Datum: mounting face and shaft axis; plus is rearward.

- Job: fixes a 60 mm square servo motor to its machine, carries the front bearing and closes the body.
- Machine: pilot 50 h7 in a recess 4 mm deep, then a 30 mm clear bore; four M5 on a 70 circle, on the diagonals, with 8.5 mm heads on the motor's side.
- Bearing: 32 mm outside, from +0.5 to +9.5. It takes 248 N radially and 78 N rearward, with under 0.05 mm of end play.
- Optional shaft seal, 14 x 24 x 5, in front of the bearing.
- Stator housing: front face at +12, bore 55.5 mm, sealed by a 54 x 1 O-ring. Four M3 screws at (±16.5, ±26.5) come from behind and end at +3.8.
- Winding: begins at +13.3, 51.9 mm across.
- IP65 for the body, but not for the shaft's passage, as the optional seal isn't fitted; 20,000 a year.

The shape is a plate, a spigot and a bearing hub with a hollow between them. That suits die casting in A380, with the seats turned afterwards.

The bearing stops on a shoulder at +0.5. A 1.2 mm retaining ring holds it from behind, with a picked shim to take up the play. The hub is 38.5 mm across, which leaves 2.4 mm outside the ring's groove. Four 3 mm ribs tie it to the wall.

The spigot is 55.46 mm across. Its groove leaves 0.8 mm for the 1 mm cord, a squeeze of 20%. Inside it is cored, and its mouth is turned straight at 52.3 mm from +13 to the spigot's end, in one setting with the spigot, to clear the winding. A mouth left as cast, 52.3 mm across at its end, wouldn't surely do so: the 3° draft narrows it to 52.07 mm at +13.3, which leaves under 0.1 mm a side, less than a die casting holds. Turning gives 0.2 mm a side and leaves 0.8 mm under the O-ring's groove. The cut runs out to nothing at the spigot's end; cast skin left there lies outside the 52.3 mm and does no harm.

The M3 threads engage over 12 - 3.8 = 8.2 mm. Their holes stop 2 mm short of the mounting face, so they can't leak. Radius 5 reliefs give the M5 heads 0.75 mm.

A 27 mm boss holds the seal seat, 24 mm across and 5.5 deep, and fits the machine's 30 mm bore.

The part in build123d (millimetres):

```python
"""Front flange."""

from math import cos, radians, tan
from types import SimpleNamespace as Sizes
from build123d import *

SLIP = 0.04
LEAD_IN = 0.4
M2, M2_5, M3 = 2, 2.5, 3
PITCH = {M2: 0.4, M2_5: 0.45, M3: 0.5}
FRAME, CORNER_D, BOLT_CIRCLE, BOLT_HOLE = 60, 80, 70, 5.5
PILOT_D, PILOT_H, PLATE_T, CORNER_R = 50, 3, 6, 3
BOSS_D, BOSS_H, SEAL_D, SEAL_DEPTH, SHAFT_HOLE = 27, 7, 24, 5.5, 22  # seat for an optional 14 x 24 x 5 shaft seal
HOUSING_AT = 12
RELIEF_R, EDGE_R = 5, 1.5
RELIEF = BOLT_CIRCLE / 2 * cos(radians(45)) - RELIEF_R
TIE_X = 16.5
TIE_Y = 26.5
TIE_GROOVE_R = 3.1
TIE_TAP = 9
FLANGE_DRAFT = 1
CORE_DRAFT = 3
FRONT_REGISTER = 55.5
SPIGOT_L = 3.5
ROOM_D = 52.3
MOUTH_AT = 13  # from here to the spigot's end the room is turned straight, to clear the winding
GROOVE_FROM = 0.7
GROOVE_W = 1.5
GROOVE_DEPTH = 0.8
FRONT_BEARING = Sizes(bore=15, d=32, w=9, split=20.4, at=0.5)  # 6002, fixed
FRONT_SHIM = Sizes(d=31.9, bore=22, t=0.1)  # DIN 988, picked to leave the outer ring under 0.05 of end play
COLLAR_AT = FRONT_BEARING.at + FRONT_BEARING.w
RETAINER_T, RETAINER_GROOVE = 1.2, 1.3  # DIN 472, 32 x 1.2
FRONT_RETAINER = Sizes(at=COLLAR_AT + FRONT_SHIM.t, groove_d=33.7, bore=28, gap=7, eye_d=5, eye_angle=22, hole=2.5)
FRONT_HUB_D, FRONT_HUB_AT, POCKET_AT, RIB_T, RIB_AT = 38.5, 12.2, 2.5, 3, 10
CAST_R = 1
ROOT_R = 0.6
ON_TOP = (Align.CENTER, Align.CENTER, Align.MAX)


def lean(length, angle):
    return length * tan(radians(angle))


def four(x, y):
    return [(x, y), (-x, y), (-x, -y), (x, -y)]


def near(vertices, points):
    """The vertex nearest to each point."""
    return [vertices.sort_by_distance(Vector(point))[0] for point in points]


def section(points, rounded=(), radius=0):
    """A half section of (r, z) points to revolve; the points numbered in rounded get a radius."""
    with BuildSketch(Plane.XZ) as sketch:
        Polygon(*points, align=None)
        if rounded:
            fillet(near(sketch.vertices(), [points[k] for k in rounded]), radius)
    return sketch.sketch


def annulus(d, bore, z=0):
    with BuildSketch(Plane.XY.offset(z)) as sketch:
        Circle(d / 2)
        Circle(bore / 2, mode=Mode.SUBTRACT)
    return sketch.sketch


def drafted(outline, height, angle):
    """An outline on z = 0, extruded with its sides leaning inward."""
    with BuildPart() as block:
        extrude(outline, height)
        draft(block.faces().sort_by(Axis.Z)[1:-1], Plane.XY, angle)
    return block.part


def spigot(register, root, way):
    """The outside of a spigot from its root to its tip, with the O-ring's groove."""
    r, floor = (register - SLIP) / 2, register / 2 - GROOVE_DEPTH
    steps = [(r, 0), (r, GROOVE_FROM), (floor, GROOVE_FROM), (floor, GROOVE_FROM + GROOVE_W), (r, GROOVE_FROM + GROOVE_W), (r, SPIGOT_L - LEAD_IN), (r - LEAD_IN, SPIGOT_L)]
    return [(radius, root + way * z) for radius, z in steps]


def retainer_groove(retainer):
    """The stations of a circlip's groove; the clip lies against its rear flank."""
    return retainer.at + RETAINER_T - RETAINER_GROOVE, retainer.at + RETAINER_T


def body_outline(grooved=False):
    """The square with its corner reliefs, and with or without the grooves for the tie screws."""
    half = FRAME / 2
    with BuildSketch() as sketch:
        Rectangle(FRAME, FRAME)
        with Locations(*four(RELIEF + half / 2, RELIEF + half / 2)):
            RectangleRounded(half, half, RELIEF_R, mode=Mode.SUBTRACT)
        corners = four(RELIEF, half)
        if grooved:
            x, y = TIE_X - TIE_GROOVE_R, TIE_Y - TIE_GROOVE_R
            with Locations(*four(x + half / 2, y + half / 2)):
                RectangleRounded(half, half, TIE_GROOVE_R, mode=Mode.SUBTRACT)
            corners = four(x, half) + four(RELIEF, y)
        fillet(near(sketch.vertices(), corners + four(half, RELIEF)), EDGE_R)
    return sketch.sketch


def flange_body():
    """The front flange as cast and turned, before its holes."""
    tip, seat, hub = HOUSING_AT + SPIGOT_L, FRONT_BEARING.d / 2, FRONT_HUB_D / 2
    pilot, boss, seal, room = PILOT_D / 2, BOSS_D / 2, SEAL_D / 2, ROOM_D / 2
    with BuildPart() as flange:
        with BuildSketch() as plate:
            Rectangle(FRAME, FRAME)
            Circle(CORNER_D / 2, mode=Mode.INTERSECT)
            fillet(plate.vertices(), CORNER_R)
        extrude(amount=PLATE_T, taper=FLANGE_DRAFT)
        add(drafted(body_outline(), HOUSING_AT, FLANGE_DRAFT))
        nose = [(0, -BOSS_H), (boss - LEAD_IN, -BOSS_H), (boss, LEAD_IN - BOSS_H), (boss, -PILOT_H), (pilot - LEAD_IN, -PILOT_H), (pilot, LEAD_IN - PILOT_H), (pilot, 0)]
        revolve(section([*nose, *spigot(FRONT_REGISTER, HOUSING_AT, 1), (0, tip)]), Axis.Z)
        seal_seat = [(0, -BOSS_H), (seal + LEAD_IN, -BOSS_H), (seal, LEAD_IN - BOSS_H), (seal, SEAL_DEPTH - BOSS_H), (SHAFT_HOLE / 2, SEAL_DEPTH - BOSS_H)]
        bearing_seat = [(SHAFT_HOLE / 2, FRONT_BEARING.at), (seat, FRONT_BEARING.at), (seat, FRONT_HUB_AT - LEAD_IN), (seat + LEAD_IN, FRONT_HUB_AT)]
        floor = [(hub + lean(FRONT_HUB_AT - POCKET_AT, CORE_DRAFT), POCKET_AT), (room - lean(tip - POCKET_AT, CORE_DRAFT), POCKET_AT)]
        mouth = [(room - lean(tip - MOUTH_AT, CORE_DRAFT), MOUTH_AT), (room, MOUTH_AT), (room, tip)]
        revolve(section([*seal_seat, *bearing_seat, (hub, FRONT_HUB_AT), *floor, *mouth, (0, tip)], (-5, -6), CAST_R), Axis.Z, mode=Mode.SUBTRACT)
        extrude(annulus(FRONT_RETAINER.groove_d, SEAL_D, retainer_groove(FRONT_RETAINER)[0]), RETAINER_GROOVE, mode=Mode.SUBTRACT)
        with BuildSketch(Plane.XY.offset(POCKET_AT - CAST_R)):  # ribs from hub to wall
            with PolarLocations((hub + room) / 2, 4, 45):
                Rectangle(room - hub + CAST_R, RIB_T)
        extrude(amount=RIB_AT - POCKET_AT + CAST_R, taper=CORE_DRAFT)
        fillet(flange.edges(Select.NEW), ROOT_R)
    return flange.part


with BuildPart() as flange:
    add(flange_body())
    with PolarLocations(BOLT_CIRCLE / 2, 4, 45):
        Hole(BOLT_HOLE / 2)
    with Locations(Plane.XY.offset(HOUSING_AT)), Locations(*four(TIE_X, TIE_Y)):
        Cylinder(M3 / 2, TIE_TAP, align=ON_TOP, mode=Mode.SUBTRACT)
        Cylinder((M3 - PITCH[M3]) / 2, TIE_TAP + 2 * PITCH[M3], align=ON_TOP, mode=Mode.SUBTRACT)

result = flange.part
```
